Turning on a fixed 2.01 mm pin inside a model servo, this pinion is driven by a wheel pressed on its lower end and drives a 37-tooth wheel of module 0.3, shift -0.6, whose axis is 7.2 mm away. Above the fixed face on which it runs, the pressed wheel's 1.6 mm thick web starts at 0.2 mm, the driven wheel spans 2.45 to 4.55 mm, and a second fixed face lies at 4.75 mm. At stall the teeth carry 50 N and in free running it turns at 1,310 rpm, greased; the shop cannot grind a bore under 3 mm, and 5,000 are needed a year.

The centres fix the sum of teeth: 2 × 7.2 / 0.3 = 48, so this pinion has 11. A shift of +0.6 matches the wheel's and keeps so few teeth from being undercut.

At 50 N over the driven wheel's 2.1 mm face the load is 24 N/mm on very small teeth, so the part is 420 stainless, hobbed and hardened to 52 HRC.

The lower teeth are turned down from 4.2 to 3.6 mm over the tips. This makes a toothed seat for the pressed wheel and a shoulder that stops it. Full teeth run on from there to the driven wheel's upper face.

Only 0.44 mm of wall is left between bore and tooth roots, and the press closes the bore by about 0.01 mm. It is therefore reamed to 2.03 mm and lapped to a 2.02 mm gauge once the wheel is on.

Plain 2.85 mm rings form the end faces. The length of 4.65 mm leaves 0.1 mm of float.

The part in CadQuery (millimetres):

```python
"""Second pinion, upright from its lower end at z = 0. In mid-float this end is 0.05 mm above the fixed face on which it runs."""

import math
import cadquery as cq

LEAD_IN = 0.3
PRESSURE_ANGLE, BACKLASH = 20, 0.006  # backlash: taken off the thickness of each gear's teeth
MODULE, TEETH, SHIFT, TIP_D = 0.3, 11, 0.6, 4.2
PIN_SEAT_D = 2.0
PIN_BORE = PIN_SEAT_D + 0.02
HUB_H = 0.15
THIN_BORE = PIN_BORE + 0.01  # the wheel's press closes a thin pinion by about so much
BELL_ROOF = 1.6
LENGTH, SEAT_D, SEAT_TO, HUB_D = 4.65, 3.6, HUB_H + BELL_ROOF, 2.85
ROOT_D = MODULE * (TEETH - 2.5 + 2 * SHIFT)


def polar(radius, degrees):
    return radius * math.cos(math.radians(degrees)), radius * math.sin(math.radians(degrees))


def turned(outline):
    """An outline of (diameter, z) points revolved about z."""
    return cq.Workplane("XZ").polyline([(d / 2, z) for d, z in outline]).close().revolve(360, (0, 0, 0), (0, 1, 0))


def teeth_plan(tip_d):
    """Involute teeth, the first on +x."""
    angle, pitch = math.radians(PRESSURE_ANGLE), 360 / TEETH
    base, root, tip = MODULE * TEETH / 2 * math.cos(angle), ROOT_D / 2, tip_d / 2
    start = max(base, root)

    def half(radius):
        roll = math.acos(base / radius)
        width = math.pi / 2 + 2 * SHIFT * math.tan(angle) - BACKLASH / MODULE
        return math.degrees(width / TEETH + math.tan(angle) - angle - math.tan(roll) + roll)

    flank = [(r, half(r)) for r in (start + (tip - start) * (k / 5) ** 2 for k in range(6))]
    foot = flank[0][1]
    parameters = [float(k) for k in range(len(flank))]
    plan = cq.Workplane("XY").moveTo(*polar(root, -foot))
    for k in range(TEETH):
        middle = k * pitch
        rising = [polar(r, middle - a) for r, a in flank]
        falling = [polar(r, middle + a) for r, a in reversed(flank)]
        plan = (
            plan.lineTo(*rising[0])
            .spline(rising[1:], includeCurrent=True, parameters=parameters)
            .threePointArc(polar(tip, middle), falling[0])
            .spline(falling[1:], includeCurrent=True, parameters=parameters)
            .lineTo(*polar(root, middle + foot))
            .threePointArc(polar(root, middle + pitch / 2), polar(root, middle + pitch - foot))
        )
    return plan.close()


# (diameter, z) from the seat's end on: a plain thrust face, the lead-in, the wheel's seat and the working teeth
blank = [
    (HUB_D, 0),
    (SEAT_D, LEAD_IN),
    (SEAT_D, SEAT_TO),
    (TIP_D, SEAT_TO),
    (TIP_D, LENGTH - HUB_H),
    (HUB_D, LENGTH - HUB_H),
    (HUB_D, LENGTH),
]
body = turned([(THIN_BORE, 0), *blank, (THIN_BORE, LENGTH)])

result = body.intersect(teeth_plan(TIP_D + 0.01).extrude(LENGTH))
```
